Wanted: the duct of a small vertical thruster, which also carries the motor and joins the thruster to the vehicle. Datum: the propeller's axis and the duct's mouth; depths run with the flow.

- Propeller: sweeps 38 mm radius, centred at depth 28. Its 41 mm hub ends bluntly at depth 47.
- Motor carrier: four arms on the diagonals end in blocks 8 mm wide, 42.4 mm out, from depth 3 to 14. They go in from the mouth; a 2.9 mm tapping screw enters each from outside at depth 8.5.
- Vehicle: a flat plate 49 mm from the axis, with four M3 screws on a 19 mm square centred at depth 28. They are undone often.
- Thrust 50 N either way.
- Water should enter smoothly and close smoothly behind the hub.
- Sea water; 80 a year.

Ring, mounting pad, struts and tail cone can be one piece if they are printed. I choose PETG filament, which takes up little water, so the gap round the propeller stays.

The bore is 78 mm, 1 mm clear of the blades, and the duct is 54 mm long. Its mouth is rounded out to 94 mm, and its outside tapers toward the outlet. Behind the hub a hollow cone, 40 mm across, starts at depth 50.5 and closes the flow at 84. Four thin struts, 10 x 3 mm, hold it.

Recesses 8.3 mm wide, open to the mouth, take the carrier's blocks, which carry the torque and, on the recess's floor, the reverse thrust. Forward thrust pulls them toward the mouth, so the screws hold it, with 12.5 N each. Under each screw's head 2.2 mm of wall remains.

The pad is 29 mm square. Thrust tips it with 50 x 49 N mm; over 19 mm that is 129 N, or 64 N a screw. Its holes, 4 mm wide and 5.5 mm deep, take metal inserts, as threads in PETG would wear out.

The model, in build123d:

```python
"""Lift duct. The propeller's axis is z, with 0 at the mouth; the brief's depths run toward -z, and the pad faces +y."""

import math
from types import SimpleNamespace
from build123d import *

LIFT = SimpleNamespace(name="Lift", duct=47, throat=39, length=54, body=20, nose=38, tail=84, pad=49, bolt=3, insert=4, stator=14, ring=17.5, ring_wall=1.5, pitch=75, chord=31, nose_screw=13.5, nose_lip=13)
PAD_Z, PAD_PITCH, PAD_W = -28, 19, 29
ARM_ANGLES, ARM_W, ARM_TOP, ARM_LOW, ARM_SEAT = (45, 135, 225, 315), 8, -3, -14, 3.5
ARM_SCREW_Z = (ARM_TOP + ARM_LOW) / 2
TAIL_Z = -50.5
UP = (Align.CENTER, Align.CENTER, Align.MIN)
DOWN = (Align.CENTER, Align.CENTER, Align.MAX)
Y = Vector(0, 1, 0)
Z = Vector(0, 0, 1)
SIDES = (-1, 1)


def at(origin, z=Z, x=None):
    """A place whose z axis points along z."""
    return Location(Plane(origin=origin, z_dir=z, x_dir=x))


def polar(r, angle):
    return r * math.cos(math.radians(angle)), r * math.sin(math.radians(angle))


def radial(r, angle, z):
    """A place on a cylinder, looking outward."""
    return at((*polar(r, angle), z), (*polar(1, angle), 0))


def drilled(places, d, depth):
    with Locations(*places):
        Cylinder(d / 2, depth, align=DOWN, mode=Mode.SUBTRACT)


def ogive(r, base, tip):
    """Half section of a pointed cone with a round tip."""
    length = tip - base
    with BuildSketch(Plane.XZ) as sketch:
        with BuildLine():
            Bezier((r, base), (r, base + 0.5 * length), (0.42 * r, base + 0.86 * length), (0.16 * r, tip), (0, tip))
            Polyline((0, tip), (0, base), (r, base))
        make_face()
    return sketch.sketch


def foil(plane, chord, thickness, angle=0):
    with BuildSketch(plane) as sketch:
        Ellipse(chord / 2, thickness / 2, rotation=angle)
    return sketch.sketch


def pad_holes(size):
    return [at((a * PAD_PITCH / 2, size.pad, PAD_Z + b * PAD_PITCH / 2), Y) for a in SIDES for b in SIDES]


def arm_screws(size):
    return [radial(size.throat + ARM_SEAT + 2.2, angle, ARM_SCREW_Z) for angle in ARM_ANGLES]


size = LIFT

lip = size.duct - 2.5
with BuildPart() as duct:
    with BuildSketch(Plane.XZ):
        with BuildLine():
            Bezier((size.throat, -16), (size.throat, -7), (lip - 3.5, 0), (lip, 0))
            Bezier((lip, 0), (size.duct, 0), (size.duct, -2), (size.duct, -5))
            Bezier((size.duct, -5), (size.duct, -0.5 * size.length), (size.duct - 2, -0.75 * size.length), (size.throat + 3, -size.length))
            Polyline((size.throat + 3, -size.length), (size.throat, -size.length), (size.throat, -16))
        make_face()
    revolve(axis=Axis.Z)
    with BuildSketch(Plane.XZ.offset(-size.pad)):
        with Locations((0, PAD_Z)):
            RectangleRounded(PAD_W, PAD_W, 5)
    extrude(amount=size.pad - size.throat - 0.5)
    revolve(ogive(size.body, TAIL_Z, -size.tail), Axis.Z)
    revolve(ogive(size.body - 2.5, TAIL_Z, 4 - size.tail), Axis.Z, mode=Mode.SUBTRACT)
    for angle in ARM_ANGLES:
        ends = ((size.body - 1.6, TAIL_Z - 6), (size.throat + 1.2, 7 - size.length))
        loft([foil(Plane((*polar(r, angle), z), Z, (*polar(1, angle), 0)), 10, 3) for r, z in ends])
        with Locations(Rot(0, 0, angle) * Pos(size.throat + ARM_SEAT - 5, 0, ARM_LOW)):
            Box(10, ARM_W + 0.3, -ARM_LOW, align=UP, mode=Mode.SUBTRACT)
    with Locations(*arm_screws(size)):
        Cylinder(3.1, 8, align=UP, mode=Mode.SUBTRACT)
    drilled(arm_screws(size), 3.2, 3)
    drilled(pad_holes(size), size.bolt + 1, size.insert + 1.5)

result = duct.part
```
